- Back half of a toy robot's head. It holds the speaker and half of the neck.
- Datum: seam plane (y, backward positive), middle (x), floor (z). The skin is given: z 154 to 218, back at y 37.
- The front half has a locating lip 0.9 mm high. Its bosses, for 2.3 mm self-tapping screws with 4.4 mm heads, end at y −0.9 (0, 209), with a fin between the halves there, and y −12 (±22, 164).
- Seam openings: round ears, 33 mm, on the side axis at z 184; a fin 11 mm wide and 1.9 thick at the top, which thins to 1.7 at the screw.
- Speaker: 28 mm across, 5.5 thick, front at y 30, z 184. Its clamping strap has the same screws at x ±19.
- Neck: turns in an 18.3 mm hole from z 150.3 to 153, with a rubber ring, 1.5 mm thick, squeezed on top. Stop faces lie 50° from the side axis; the head may turn 30°.
- Twisting test: 0.34 N·m.
- 100,000 a year.

The shell is white ABS, 1.6 mm thick, drawn straight back from the seam. A rebate takes the front half's lip. Three sleeves carry the screws from behind; the lower two reach 12 mm past the seam to meet their bosses.

The speaker drops into a ring that narrows to 28.2 mm at its floor. Two posts end at y 24.5, level with its magnet, so a strap across them, with a small pip in its middle, can press it home. Nineteen holes of 1.8 mm let the sound out.

Half the neck is moulded on: 18 mm across, with a 23 mm flange under the hole. Lugs reach out to a radius of 15 mm and end 20° from the side axis, which leaves the 30° to the stop faces. At 0.34 N·m the two sides share the load, about 13 N each.

Inside corners where sleeves and speaker ring meet the shell are rounded by 0.8 mm against cracking in a fall.

The model, in FreeCAD:

```python
"""Rear head. Carries the speaker."""

import math
import FreeCAD as App
import Part
from FreeCAD import Vector

WALL, DRAFT, LIP = 1.6, 0.7, (0.8, 0.9)  # the lip in the seams of head and torso: where it starts in the wall, and its height
PILOT_D = 1.8
CLEAR_D = 2.5
BOSS_D, WELL_D, TUBE_D = 4.4, 4.9, 7.5
CORNER_R = 0.8
HEAD_ROWS = [(0, 150, 218, -46.5, 37, 2.35), (12, 150.5, 217, -45, 36, 2.35), (22, 153, 214, -40, 32.5, 2.3), (30, 158, 209.5, -32, 27, 2.2), (37, 163.5, 204.5, -21.5, 20.5, 2)]
HEAD_MID, HEAD_BASE = 184, 154.05
EAR_X = 36.6
EAR_HOLE_R = 16.5
HEAD_SCREWS = [(0, 209, 0.9), (22, 164, -12), (-22, 164, -12)]  # x, z, y of the joint; the first passes through the crown's fin
SPEAKER_Z, SPEAKER_Y, SPEAKER_D, SPEAKER_H, STRAP_X = 184, 30, 28, 5.5, 19
NECK_R, NECK_FLANGE_R, NECK_LUG_R, NECK_LUG_ANGLE = 9, 11.5, 15, 20  # a stop lug on each side, this far to the front and back
NECK_SEAT = (150.3, 153)


def spline(points, start, end):
    """A cubic curve through points at parameters 0, 1, 2..., with these derivatives at its ends."""
    n = len(points) - 1
    first, last = points[0] + start * (1 / 3), points[-1] - end * (1 / 3)
    sweep = [(0.0, first)]
    for k in range(1, n):
        before = 1 / 4 if k == 1 else 1 / 6
        after = 1 / 4 if k == n - 1 else 1 / 6
        g, r = sweep[-1]
        pivot = 1 - before - after - before * g
        sweep.append((after / pivot, (points[k] - r * before) * (1 / pivot)))
    poles = [last, points[-1]]
    for g, r in sweep[:0:-1]:
        poles = [r - poles[0] * g] + poles
    curve = Part.BSplineCurve()
    curve.buildFromPolesMultsKnots([points[0], first] + poles, [4] + [1] * (n - 1) + [4], [float(k) for k in range(n + 1)], False, 3)
    return curve.toShape()


def section(x, y0, y1, z0, z1, n, mid, slope, side):
    """Half of the outline across X at x, above (side 1) or below (-1) mid: y0 to y1 wide at height mid, z0 to z1 high. n: 2 an ellipse, 3 full. It leans in from mid by slope, the draft."""
    y, half = (y0 + y1) / 2, (y1 - y0) / 2
    high = (z1 if side > 0 else z0) - mid
    lean = min(slope * abs(high), 0.6 * half)
    fine = []
    for k in range(401):
        t = k * math.pi / 400
        rise = abs(math.sin(t)) ** (2 / n) if 0 < k < 400 else 0
        fine.append((y + (half - lean * rise) * math.copysign(abs(math.cos(t)) ** (2 / n), math.cos(t)), mid + high * rise))
    run = [0]
    for a, b in zip(fine, fine[1:]):
        run.append(run[-1] + math.dist(a, b))
    points, i = [Vector(x, *fine[0])], 0
    for k in range(1, 12):
        s = run[-1] * k / 12
        while run[i + 1] <= s:
            i += 1
        f = (s - run[i]) / (run[i + 1] - run[i])
        points.append(Vector(x, *(a + (b - a) * f for a, b in zip(fine[i], fine[i + 1]))))
    points.append(Vector(x, *fine[-1]))
    start, end = [Vector(0, -lean, way * high).normalize() * (run[-1] / 12) for way in (1, -1)]
    return Part.Wire([spline(points, start, end), Part.makeLine(points[-1], points[0])])


def even(rows):
    """Rows at even steps, on curves that pass through the given ones and never overshoot them."""
    steps = [math.hypot(b[0] - a[0], max(abs(v - u) for u, v in zip(a[1:5], b[1:5]))) for a, b in zip(rows, rows[1:])]
    rates = [[(v - u) / h for u, v in zip(a, b)] for a, b, h in zip(rows, rows[1:], steps)]
    slopes = [rates[0], *([2 * p * q / (p + q) if p * q > 0 else 0 for p, q in zip(a, b)] for a, b in zip(rates, rates[1:])), rates[-1]]
    out, count = [], min(max(round(sum(steps) / 5.5), 20), 28)
    for i in range(count):
        s, k = i * sum(steps) / (count - 1), 0
        while k < len(steps) - 1 and s > steps[k]:
            s, k = s - steps[k], k + 1
        t, h = s / steps[k], steps[k]
        out.append([(1 + 2 * t) * (1 - t) ** 2 * a + t * (1 - t) ** 2 * h * p + t * t * (3 - 2 * t) * b + t * t * (t - 1) * h * q for a, b, p, q in zip(rows[k], rows[k + 1], slopes[k], slopes[k + 1])])
    return out


def body(rows, wall, side, past=1.0, draft=1.5):
    """Half of a smooth solid along X through rows (x, y0, y1, z0, z1, n), set in by wall; its open ends then run past.
    side: 1 or -1 gives the half above or below 0; a half that is set in reaches 1 over the parting."""
    laid = []
    for k, r in enumerate(rows):
        a, b = rows[max(k - 1, 0)], rows[min(k + 1, len(rows) - 1)]
        inset = [wall * math.hypot(1, (b[i] - a[i]) / (b[0] - a[0])) for i in range(1, 5)]
        laid.append((r[0], r[1] + inset[0], r[2] - inset[1], r[3] + inset[2], r[4] - inset[3], r[5]))
    if wall:
        laid[0] = (laid[0][0] - past, *laid[0][1:])
        laid[-1] = (laid[-1][0] + past, *laid[-1][1:])
    mid = -side if wall else 0
    laid = even(laid)
    wires = []
    for k, r in enumerate(laid):
        a, b = laid[max(k - 1, 0)], laid[min(k + 1, len(laid) - 1)]
        steep = min(math.hypot(1, max(abs(b[1] - a[1]), abs(b[2] - a[2])) / (b[0] - a[0])), 4)
        wires.append(section(*r, mid, tand(draft) * steep, side))
    return Part.makeLoft(wires, True, False, False, 8)


def sind(angle):
    return math.sin(math.radians(angle))


def cosd(angle):
    return math.cos(math.radians(angle))


def tand(angle):
    return math.tan(math.radians(angle))


def polar(radius, angle):
    return radius * cosd(angle), radius * sind(angle)


def rod(a, b, d, d_end=None):
    """A cylinder or cone from a to b."""
    a, b = Vector(*a), Vector(*b)
    length = (b - a).Length
    way = (b - a).normalize()
    seam = way.cross(Vector(0.31, 0.53, 0.79)).normalize()
    shape = Part.makeCone(d / 2, d_end / 2, length) if d_end else Part.makeCylinder(d / 2, length)
    shape.Placement = App.Placement(a, App.Rotation(seam, way.cross(seam), way, "ZXY"))
    return shape


def post(root, tip, d, draft=DRAFT):
    """A drafted boss or core pin, d across at its tip."""
    return rod(root, tip, d + 2 * tand(draft) * math.dist(root, tip), d)


def hole(mouth, floor, d):
    """A cored hole, d across at its mouth."""
    return rod(mouth, floor, d, d - 2 * tand(0.55) * math.dist(mouth, floor))


def outline(points):
    """A flat face with these corners."""
    return Part.Face(Part.makePolygon(points + points[:1]))


def turned(profile, arc=360):
    """A solid of revolution from (radius, height) points about Z."""
    return outline([Vector(r, 0, z) for r, z in profile]).revolve(Vector(0, 0, 0), Vector(0, 0, 1), arc)


def less_walls(room, walls, radius=CORNER_R):
    """A hollow of a rear shell less these walls, rounded where they stand on the shell."""
    rest = room.cut(walls).Solids[0]
    return rest.makeFillet(radius, [e for e in rest.Edges if isinstance(e.Curve, Part.BSplineCurve) and e.BoundBox.YMin > 1])


def ramp(width, level, rise, side, toward):
    """All above (toward 1) or below (-1) a level that changes by rise a millimetre from the seam into a body shell."""
    corners = [(-3 * side, level - 3 * rise), (50 * side, level + 50 * rise), (50 * side, level + 15 * toward), (-3 * side, level + 15 * toward)]
    return outline([Vector(-width / 2, y, z) for y, z in corners]).extrude(Vector(width, 0, 0))


def seam_pad(skin, start, end):
    """The outline of a skin at the seam, drawn out between two depths: the front shell's lip, or its rebate in the rear shell."""
    sheet = outline([Vector(x, 0.5, z) for x, z in ((-250, 0), (250, 0), (250, 400), (-250, 400))])
    cut = skin.common(sheet).Faces[0]
    return cut.translated(Vector(0, start - 0.5, 0)).extrude(Vector(0, end - start, 0))


def head_skin(wall, side):
    rows = [(-r[0], *r[1:]) for r in HEAD_ROWS[:0:-1]] + HEAD_ROWS
    skin = body([(x, -top, -chin, face, back, n) for x, chin, top, face, back, n in rows], wall, side)
    return skin.rotated(Vector(0, 0, 0), Vector(1, 0, 0), -90)


def screw_tube(x, z, joint):
    """The sleeve round a screw well of a rear shell, down to the joint with the front shell's boss."""
    return rod((x, 42, z), (x, joint, z), TUBE_D - 0.2 + 2 * tand(0.85) * (42 - joint), TUBE_D - 0.2)


def screw_well(x, z, joint):
    return post((x, 44, z), (x, joint + WALL, z), WELL_D - 0.2)


def screw_way(x, z, joint):
    return [screw_well(x, z, joint), rod((x, joint - 1, z), (x, joint + 3, z), CLEAR_D)]


def rear_tubes(screws):
    """The part of those sleeves that stands out past the seam."""
    return [post((x, 2, z), (x, joint, z), TUBE_D - 0.55) for x, z, joint in screws]


def head_envelope(wall, side):
    """The head's skin, set in by wall, with the flats for its ears and its base."""
    # the flats fall away by 0.07 a millimetre; their middle, inside the ear holes, is level
    profile = [(0, EAR_X + 0.5 - wall), (10, EAR_X + 0.5 - wall), (30, EAR_X - 0.9 - wall), (30, 45), (0, 45)]
    tools = [ramp(80, HEAD_BASE + wall, 0.025, side, -1)]
    for way in (1, -1):
        face = outline([Vector(way * x, -side * r, HEAD_MID) for r, x in profile])
        tools.append(face.revolve(Vector(0, 0, HEAD_MID), Vector(1, 0, 0), 360))
    return head_skin(wall, side).cut(tools)


def neck():
    """Half of the neck, of the flange that the torso traps, and of its two stop lugs."""
    under = NECK_SEAT[0] - 0.1
    low, high, lean = under - 1.6, under - 0.1, 6 * tand(0.6)
    block = Part.makeWedge(-20, 0, low, low + lean, -20 + lean, 20, 6, high, high - lean, 20 - lean)
    lug = turned([(NECK_R, under - 2), (NECK_LUG_R, under - 2), (NECK_LUG_R, under), (NECK_R, under)], NECK_LUG_ANGLE)
    lugs = [lug.rotated(Vector(0, 0, 0), Vector(0, 0, 1), start).common(block) for start in (0, 180 - NECK_LUG_ANGLE)]
    half = turned([(0, under - 1.6), (NECK_FLANGE_R, under - 1.4), (NECK_FLANGE_R, under - 0.45), (NECK_FLANGE_R - 0.5, under - 0.12), (NECK_R, under), (NECK_R, HEAD_BASE + 0.6), (0, HEAD_BASE + 0.6)], 180)
    return half.fuse(lugs).removeSplitter()


def head_notches():
    """The openings in the head's seam: both ears, the neck's bore and the slot for the crown's fin."""
    return [rod((-EAR_X - 2, 0, HEAD_MID), (EAR_X + 2, 0, HEAD_MID), 2 * EAR_HOLE_R), rod((0, 0, 158), (0, 0, 145), 2 * (NECK_R - WALL)),
            Part.makeBox(11.2, 2, 6.5, Vector(-5.6, -1, 214.5))]


def sound_holes():
    return [(0, SPEAKER_Z)] + [(u, SPEAKER_Z + v) for count, radius in ((6, 4.6), (12, 9.2)) for u, v in (polar(radius, 360 * k / count) for k in range(count))]


strap_y = SPEAKER_Y - SPEAKER_H
seat = rod((0, 42, SPEAKER_Z), (0, SPEAKER_Y - 2, SPEAKER_Z), SPEAKER_D + 3.6, SPEAKER_D + 2.6)
seat = seat.cut([rod((0, SPEAKER_Y - 4, SPEAKER_Z), (0, end, SPEAKER_Z), mouth, floor) for end, mouth, floor in ((SPEAKER_Y, SPEAKER_D + 0.5, SPEAKER_D + 0.2), (43, SPEAKER_D - 1.4, SPEAKER_D - 2.6))])

hollow = head_envelope(WALL, 1)
rims = [e for flat in hollow.Faces if isinstance(flat.Surface, Part.Cone) for e in flat.Edges if e.BoundBox.YMax > EAR_HOLE_R]
hollow = hollow.makeFillet(CORNER_R, rims)

room = less_walls(hollow, [seat, *(screw_tube(*screw) for screw in HEAD_SCREWS)])
room = room.cut([post((way * STRAP_X, 42, SPEAKER_Z), (way * STRAP_X, strap_y, SPEAKER_Z), BOSS_D) for way in (1, -1)])

shell = head_envelope(0, 1)
shell = shell.cut(seam_pad(head_envelope(LIP[0] - 0.08, -1), -1, LIP[1] + 0.2))
shell = shell.fuse(neck())
shell = shell.cut(room)
shell = shell.fuse(rear_tubes(HEAD_SCREWS))
shell = shell.cut(head_notches())
shell = shell.cut([way for screw in HEAD_SCREWS for way in screw_way(*screw)])
shell = shell.cut([hole((way * STRAP_X, strap_y, SPEAKER_Z), (way * STRAP_X, strap_y + 7.1, SPEAKER_Z), PILOT_D) for way in (1, -1)])
shell = shell.cut([rod((x, SPEAKER_Y, z), (x, 40, z), 1.8) for x, z in sound_holes()])

result = shell.removeSplitter()
Part.show(result)
```
